Design the rear closure of a frameless motor's case; it holds the rotor's rear bearing and carries a brake and a circuit board. Take z = 0 at the case's end, positive away from the motor. The case is 73 mm outside and 60.05 mm inside, with three M2.5 threads on a 66 mm circle at 90°, 210° and 330°. The bearing, 37 mm outside and 7 mm wide, lies from z = −4.2 to 2.8 with a 0.5 mm spring washer behind it. The motor's coils end at z = −2.5 and leave a 45.6 mm opening. Their leads come out at 0° in a lug 7 mm wide that reaches a radius of 35 mm. The brake's face lies at z = 4.5; it is 58 mm across, gives 1.5 N m, and takes three M2.5 screws on a 50 mm circle from 0°. The board stands on three M2.5 studs, 4 mm long, on the 66 mm circle from 30°. We need 3,000 a year.

The bearing must run true to the case, so the spigot and the bearing seat are turned in one chucking, from 6061 bar. The spigot is 60.03 mm across and 1.5 mm long, which stops 1 mm short of the coils.

The seat is 37.02 mm across and 7.5 mm deep, for the bearing and its washer. A lip 1.2 mm thick, open to 34 mm, backs the washer. The bearing reaches further into the motor than the spigot does, so a collar with a 2 mm wall follows it. At 41 mm outside, it passes inside the coils with 2.3 mm to spare.

The flange is 4.5 mm thick, enough thread for the 4 mm studs. The brake's screws lie inside the spigot's radius, where the metal is 6 mm thick. All nine holes go right through and are made from the back. A notch 7.5 mm wide at 0° lets the leads out.

The part in build123d (millimetres):

```python
"""Big end shield."""

import math
from types import SimpleNamespace as Sizes
from build123d import *

LEAD_IN = 0.4
SLIP = 0.02
BOND = 0.05
PITCH = {2: 0.4, 2.5: 0.45, 3: 0.5, 4: 0.7, 5: 0.8, 6: 1, 8: 1, 16: 1.5}  # M8 and M16 are fine threads
CLEAR = {2: 2.4, 2.5: 2.9, 3: 3.4, 4: 4.5, 5: 5.5, 6: 6.6, 8: 9}
PILOT = 1.5  # length of the spigot
SHIELD = 4.5
LIP = 1.2
WASHER = 0.5
LEAD_SLOT = 7.5
BIG_MOTOR = Sizes(name="Big", od=60, gap=43, bore=33, winding=4.5, case=73, pcd=66, ball=(25, 37, 7), ball_name="6805", bulkhead=9, tube=(13, 15), tube_seal=21,
                  brake=58, brake_pcd=50, rings=(32, 50), bundle=4.4, grams=Sizes(brake=150, hub=10, disc=12, rings=(11, 24), ball=(22, 9)),
                  sockets=Sizes(motor=(19, 0), brake=(-21, 0), bus_in=(0, -17), bus_out=(0, 17)))


def frame(origin, x, z):
    return Location(Plane(origin, x, z))


def facing(z, way=1):
    """A face at height z that looks up (1) or down (-1); x stays x."""
    return frame((0, 0, z), (1, 0, 0), (0, 0, way))


def polar(r, degrees):
    return r * math.cos(math.radians(degrees)), r * math.sin(math.radians(degrees))


def circle(pcd, count, start=0):
    return [polar(pcd / 2, start + 360 * k / count) for k in range(count)]


def broken(points):
    """An outline of (r, z) or (r, z, chamfer) with its chamfers worked in."""
    out = []
    for k, p in enumerate(points):
        for q in (points[k - 1], points[(k + 1) % len(points)]) if len(p) > 2 else (None,):
            share = p[2] / math.dist(p[:2], q[:2]) if q else 0
            out.append(tuple(a + (b - a) * share for a, b in zip(p[:2], q or p)))
    return out


def profile(points):
    """The half section of a round piece, to be revolved about z."""
    return Face(Wire.make_polygon([(r, 0, z) for r, z in broken(points)]))


def holes(name, face, points, d, depth, kind="drill", through=False, sink=0):
    """A pattern of holes that enter at face. kind: drill, flat (counterbore), ream or tap; sink: the countersink's diameter."""
    return Sizes(name=name, places=[face * Pos(*p) for p in points], d=d, depth=depth, kind=kind, through=through, sink=sink)


def drilled_depth(h):
    return h.depth + {"tap": 2 * PITCH.get(h.d, 0), "ream": 0.6}.get(h.kind, 0)


def drill(*patterns):
    """Cuts the patterns out of the piece being built."""
    for h in patterns:
        r, mouth = h.d / 2, max(h.sink, h.d) / 2
        outline = [(0, 0.6), (mouth, 0.6), *([(mouth, 0), (r, r - mouth)] if h.sink else []), (r, -h.depth)]
        if h.kind == "tap" and not h.through:
            outline += [(r - PITCH[h.d] / 2, -h.depth), (r - PITCH[h.d] / 2, -drilled_depth(h))]
        elif h.kind == "ream" and not h.through:
            outline[-1] = (r, -drilled_depth(h))
        with Locations(*h.places):
            add(Solid.revolve(profile(outline + [(0, outline[-1][1])]), 360, Axis.Z), mode=Mode.SUBTRACT)


def standoff_points(m):
    return circle(m.pcd, 3, 30)


def shield_points(m):
    return circle(m.pcd, 3, 90)


def brake_points(m):
    return circle(m.brake_pcd, 3, 0)


def turned(outline):
    outside, inside = outline
    return profile(outside + inside[::-1])


def shield_outline(m):
    """z = 0 on the case's end."""
    floor, ball, spigot = SHIELD - LIP, (m.ball[1] + SLIP) / 2, (m.od + BOND - SLIP) / 2
    front = floor - WASHER - m.ball[2]
    return ([(ball + 2, front, 0.3), (ball + 2, -PILOT), (spigot, -PILOT, LEAD_IN), (spigot, 0), (m.case / 2, 0), (m.case / 2, SHIELD, LEAD_IN)],
            [(ball, front, LEAD_IN), (ball, floor), (ball - 1.5, floor), (ball - 1.5, SHIELD)])


def shield_holes(m):
    back = facing(SHIELD)
    return [holes("screw holes", back, shield_points(m), CLEAR[2.5], SHIELD, through=True), holes("standoffs", back, standoff_points(m), 2.5, SHIELD, "tap", True),
            holes("brake screws", back, brake_points(m), 2.5, SHIELD + PILOT, "tap", True)]


m = BIG_MOTOR

with BuildPart() as shield:
    revolve(turned(shield_outline(m)), Axis.Z)
    with BuildSketch(), Locations((m.pcd / 2 + 5, 0)):  # notch for the motor's leads
        SlotCenterToCenter(10, LEAD_SLOT)
    extrude(amount=SHIELD, both=True, mode=Mode.SUBTRACT)
    drill(*shield_holes(m))

result = shield.part
```
